Design the tray that hangs two batteries under a drone's frame plate. Take the middle of the plate's underside as datum, with y aft. Eight M4 screws hold the tray, at x ±143 and y ±40 and ±112. Each 11 kg battery measures 237 mm across and 169 mm fore and aft. They sit at y ±94, on 3 mm rubber pads, their undersides 97 mm below the plate. Each pad is a closed frame, glued to the tray, with a window of 167.5 × 99.5 mm in which the battery's foot nests. Full thrust makes them press down with 850 N in all.

At each end, a 4 mm plastic strip guides the battery, held by M3 screws at x ±70 and ±112, 90 mm down. A camera hangs on the front by two M4 screws at x ±10, 66 mm down, and a radio on the right by two at y −145 and −55, 62 mm down. The landing legs' sockets, under the same plate, leave 317 mm between them. Rain gets in and must get out. Sixty a year.

One folded sheet does the job without welds or a tool of its own. I use 2 mm 5052, which bends well at a 2 mm inner radius. If the floor spans only from side to side, 850 N spread over it gives about 110 MPa, below the sheet's yield of about 190 MPa.

The box is 254 × 372 mm outside and 102 mm deep, which places the pads at the right height. At each end, 5.5 mm remain beside the battery: 4 mm for the guide strip and 1.5 mm of play. Flanges 26 mm wide turn outwards on the long sides to meet the eight screws, 306 mm over both.

The walls stop 4.5 mm short of each corner. That frees the bends and leaves four openings that drain the floor round the pads. Inside the pads' windows, though, they would leave up to 3 mm of rain under the batteries. So the floor has a 6 mm drain hole in the middle of each window, at x 0 and y ±94. The two holes lie where the floor bends most, but take only 12 mm from its 372 mm, so the stress across it stays at about 110 MPa. At their rims it about doubles, and the ductile sheet may yield there a little, without harm. The sheet is too thin for a good M4 thread, so camera and radio get 5.4 mm holes for clinch nuts.

The model, in OpenSCAD:

```openscad
// Battery box. Folded tray; origin in the middle of its underside.

$fn = 96;
eps = 0.01;

FRAME_Z = 813;  // middle of the frame
FRAME_H = 64;   // room between its plates
PLATE_T = 3;    // plate
FLOOR_Z = FRAME_Z - FRAME_H / 2;
BELLY_Z = FLOOR_Z - PLATE_T;
CLEAR_3 = 3.4;  // ISO 273 medium
CLEAR_4 = 4.5;
CLINCH_HOLE = 5.4;  // for a self-clinching nut M4
BOX_POSTS = [for (x = [-143, 143], y = [-112, -40, 40, 112]) [x, y]];  // standoffs that carry the battery box
BOX_X = 127;  // outside of the battery box
BOX_Y = 186;
BOX_H = 102;
BOX_T = 2;    // sheet
BOX_R = 2;    // inner bend radius
BOX_FLANGE = 26;
BOX_FLANGE_HALF = 130;
BOX_RELIEF = 4.5;  // the walls end that far short of the corners
BOX_Z = BELLY_Z - BOX_H;
GUIDE_Z = 12;
GUIDE_SCREWS = [-112, -70, 70, 112];
DRAINS = [[0, -94], [0, 94]];  // in the floor, in the middle of each pad's window
DRAIN_D = 6;
CAMERA_Z = 604;
GIMBAL_SCREWS = [[-10, 108], [10, 108]];  // x, and height above the camera
RADIO_AT = [-100, 716];
RADIO_SCREWS = [-45, 45];

t = BOX_T;
r = BOX_R;
side = BOX_Y - BOX_RELIEF;
end = BOX_X - BOX_RELIEF;

// Points of a quarter bend, from angle a to angle b.
function arc(centre, radius, a, b) =
    let (n = $fn / 4)
    [for (i = [0:n]) let (w = a + (b - a) * i / n) centre + radius * [cos(w), sin(w)]];

// Corners of one half, followed by their mirror images across x = 0.
function mirrored(half) =
    concat(half, [for (i = [len(half) - 1:-1:0]) [-half[i][0], half[i][1]]]);

// Floor with a wall bent up at either side.
module channel(half_width, height) {
    bend = [half_width - r - t, r + t];
    polygon(mirrored(concat(
        arc(bend, r + t, -90, 0),
        [[half_width, height], [half_width - t, height]],
        arc(bend, r, 0, -90)
    )));
}

// Top of a side wall, bent outwards.
module flange() {
    bend = [BOX_X + r, BOX_H - t - r];
    polygon(concat(
        [[BOX_X, BOX_H - 10]],
        arc(bend, r, 180, 90),
        [[BOX_X + BOX_FLANGE, BOX_H - t], [BOX_X + BOX_FLANGE, BOX_H]],
        arc(bend, r + t, 90, 180),
        [[BOX_X - t, BOX_H - 10]]
    ));
}

// A hole that goes down from z = 0.
module drill(d, depth) {
    translate([0, 0, -depth - eps])
        cylinder(d = d, h = depth + 2 * eps);
}

difference() {
    union() {
        rotate([90, 0, 0])
            linear_extrude(height = 2 * side, center = true)
                channel(BOX_X, BOX_H - r - t - 4);
        rotate([90, 0, 90])
            linear_extrude(height = 2 * end, center = true)
                channel(BOX_Y, BOX_H - 1);
        for (s = [0, 1])
            mirror([s, 0, 0])
                rotate([90, 0, 0])
                    linear_extrude(height = 2 * BOX_FLANGE_HALF, center = true)
                        flange();
    }

    for (p = BOX_POSTS)
        translate([p[0], p[1], BOX_H])
            drill(CLEAR_4, t);

    for (p = GIMBAL_SCREWS)
        translate([p[0], -BOX_Y, CAMERA_Z + p[1] - BOX_Z])
            rotate([90, 0, 0])
                drill(CLINCH_HOLE, t);

    for (y = RADIO_SCREWS)
        translate([BOX_X, RADIO_AT[0] + y, RADIO_AT[1] - BOX_Z])
            rotate([0, 90, 0])
                drill(CLINCH_HOLE, t);

    // rear then front
    for (a = [0, 180], x = GUIDE_SCREWS)
        rotate([0, 0, a])
            translate([x, BOX_Y, GUIDE_Z])
                rotate([-90, 0, 0])
                    drill(CLEAR_3, t);

    for (p = DRAINS)
        translate([p[0], p[1], t])
            drill(DRAIN_D, t);
}
```
